- The thinner of two parallel members in a display robot's forearm. No cable runs in it.
- Datum: the elbow's end face. The wrist's back stands about 170 mm further on, tilted by 16°.
- Both have a round socket, 28.3 mm wide, on one line. The elbow's is 20 mm deep; the wrist's ends 195 mm past the datum. The joints are glued.
- The thicker member, a 50 mm tube, runs beside it. Its axis is 34 mm away in the direction in which the forearm bends and 37 mm to the side, and it is pinned as well as glued.
- Worst load: a visitor leans on the hand and bends the forearm with 25 N m.
- It is seen from all sides and painted to match the arm. Arm weight counts against a small shoulder motor.
- Two a year.

Together the two members work like the chords of a truss. If they share the bending as pull and push, each carries 25 N m / 0.034 m = 735 N.

A 28 mm aluminium tube with a 1 mm wall has 85 mm² of section, so it sees 9 MPa. A solid rod would weigh seven times as much and gain nothing. The tube leaves 0.15 mm a side in the sockets for epoxy.

Its length is 20 + 195 = 215 mm, so it reaches the bottom of both sockets. Each glued end has at least π × 28 × 20 = 1760 mm² of bond, and 735 N makes that 0.42 MPa. That is low enough to leave out a cross pin, and the pinned tube beside it keeps the arm together if a bond fails.

It is sawn from stock tube and needs no other machining. The ends are masked for painting, because epoxy should grip metal and not paint.

The model, in build123d:

```python
"""Forearm rod. z = 0 is its end in the wrist, 195 mm past the elbow's end face; z runs back to the elbow."""

import math
from build123d import *

HIGH = (Align.CENTER, Align.CENTER, Align.MAX)
ELBOW_L = 150
FOREARM = 325
TUBES, TUBE_WALL = {"thick": (50, (13, 14)), "thin": (28, (-24, -20))}, 1  # diameter; outward, backward
SOCKET_DEEP = 20
CROSS_PIN_AT = 9
FORE_TUBE_L = FOREARM - ELBOW_L + 2 * SOCKET_DEEP


def polar(radius, degrees):
    return radius * math.cos(math.radians(degrees)), radius * math.sin(math.radians(degrees))


def across(way, x, y, z, turn=0):
    """A place whose z points along way * X; its x is turned from +Y toward +Z."""
    return Plane((x, y, z), x_dir=(0, *polar(1, turn)), z_dir=(way, 0, 0)).location


def bore(d, depth):
    Cylinder(d / 2, depth, align=HIGH, mode=Mode.SUBTRACT)


def make_ring(outside, inside, length):
    with BuildPart() as ring:
        with BuildSketch():
            Circle(outside / 2)
            Circle(inside / 2, mode=Mode.SUBTRACT)
        extrude(amount=length)
    return ring.part


kind = "thin"
length = FORE_TUBE_L

d = TUBES[kind][0]
with BuildPart() as tube:
    add(make_ring(d, d - 2 * TUBE_WALL, length))
    if kind == "thick":
        with Locations(*[across(1, d, 0, z) for z in (CROSS_PIN_AT, length - CROSS_PIN_AT)]):
            bore(4, 2 * d)

result = tube.part
```
